The legs of a rover are square-sided aluminium tubes with 2 mm walls, 30 mm deep in the direction of the M5 bolts that cross them. Each bolt clamps flat plates or a nut against the tube with about 5 kN, and this part must carry that force so that the walls don't cave in. It has to be fitted from outside, through an opening of at most 12 mm in one wall, and must not fall out before the plates go on; 28 are needed a year.

A hollow tube under a tight bolt needs a solid path for the clamping force. This is a plain sleeve, turned and drilled from aluminium bar and faced to length.

It is 28 mm long: the tube's 30 mm less one wall. It goes in through one wall, stops against the inside of the other, and ends flush with the outside. Whatever is bolted there then bears on the sleeve itself.

The bore is 5.5 mm for an M5 bolt. The outside is 10.05 mm for a 10 mm hole, so it is pressed in and stays put during assembly. At its chamfered ends it has 49 mm², and under a plate 5 kN makes about 100 MPa, well within what 6061-T6 bears. A bare nut is too much for it: an M5 nut's face can be as small as 6.9 mm across, which leaves 13.6 mm² round the bore and makes about 370 MPa, where 6061-T6 yields at about 275. The designer of the wheel drives' mounting is therefore asked for a steel washer, 10 mm across and 1 mm thick, under each of the 12 nuts that would sit straight on a sleeve; the 45 mm screws there are long enough for it. Even if it spreads the force at only 30° to the bolt, it widens the nut's face to 8.05 mm, and 27 mm² of the sleeve then carry 5 kN at about 185 MPa. The sleeve's flush end lets the washer lie flat. A 0.2 mm chamfer at each end starts it in the hole.

The model, in CadQuery:

```python
"""Leg spacer. Pressed through one wall of a leg's tube up to the other; it keeps the bolt from crushing the tube."""

import cadquery as cq

CLEAR = {3: 3.4, 4: 4.5, 5: 5.5, 6: 6.6, 8: 9}
TUBE = 30
TUBE_WALL = 2
LEG_SPACER, LEG_SPACER_TIGHT = 10, 0.05

bore = CLEAR[5]
outside = LEG_SPACER + LEG_SPACER_TIGHT
length = TUBE - TUBE_WALL

edge = min(0.2, length / 10)

result = (
    cq.Workplane("XY")
    .circle(outside / 2)
    .extrude(length)
    .faces("<Z or >Z")
    .edges()
    .chamfer(edge)
    .cut(cq.Workplane("XY").circle(bore / 2).extrude(length))
)
```
